Four of these members tie the frame under an arcade machine's floor, at the places where a stool and a tower are bolted down. Each fits between two 40 mm high side rails whose inner faces are 616 mm apart, flush with them above and below, and is welded to them and to the 3 mm floor plate on top; 180 mm to each side of its middle, a nut 12.7 mm across and 5.5 mm high hangs under that plate, with its M8 bolt reaching 7.4 mm below the plate. One member alone may have to carry 1,500 N anywhere along its length, indoors, and 480 are needed a year.

Square steel tube of 40 x 40 x 2 mm matches the rails' height, so the frame is level above and below. It is S235, sawn square to 616 mm, and needs no end work before welding.

The nuts need room, so the top wall alone has two 22 mm holes, 180 mm from the middle. They leave 4.6 mm round each nut for scatter in the welded frame, and 9 mm of wall on each side. The bottom wall stays whole.

Taken as simply supported, the tube sees 1,500 x 616 / 4 = 231 Nm at mid-span, or 67 MPa. With the load over a hole the moment is 152 Nm, but the opened section is weaker, and the stress is about 70 MPa. Both are far below the 235 MPa yield. Powder coating follows once the frame is welded.

The part in CadQuery (millimetres):

```python
"""Cross tube, drawn on end: its length runs up Z from one end at z = 0, and its top wall faces +Y."""

import cadquery as cq

HEAVY = 2
DECK_W = 700
TUBE, TUBE_WALL, NUT_HOLE = 40, 2, 22  # frame
RAIL_Y = DECK_W / 2 - HEAVY - TUBE / 2
BOLT_Y = (-180, 180)


def bar(size, r, length):
    return cq.Workplane("XY").rect(size, size).extrude(length).edges("|Z").fillet(r)


def tube(size, wall, length):
    return bar(size, 2 * wall, length).cut(bar(size - 2 * wall, wall, length))


CROSS_L = 2 * RAIL_Y - TUBE

# room for the deck plate's nuts
nut_holes = (
    cq.Workplane("XZ")
    .pushPoints([(0, CROSS_L / 2 + y) for y in BOLT_Y])
    .circle(NUT_HOLE / 2)
    .extrude(-TUBE)
)

result = tube(TUBE, TUBE_WALL, CROSS_L).cut(nut_holes)
```
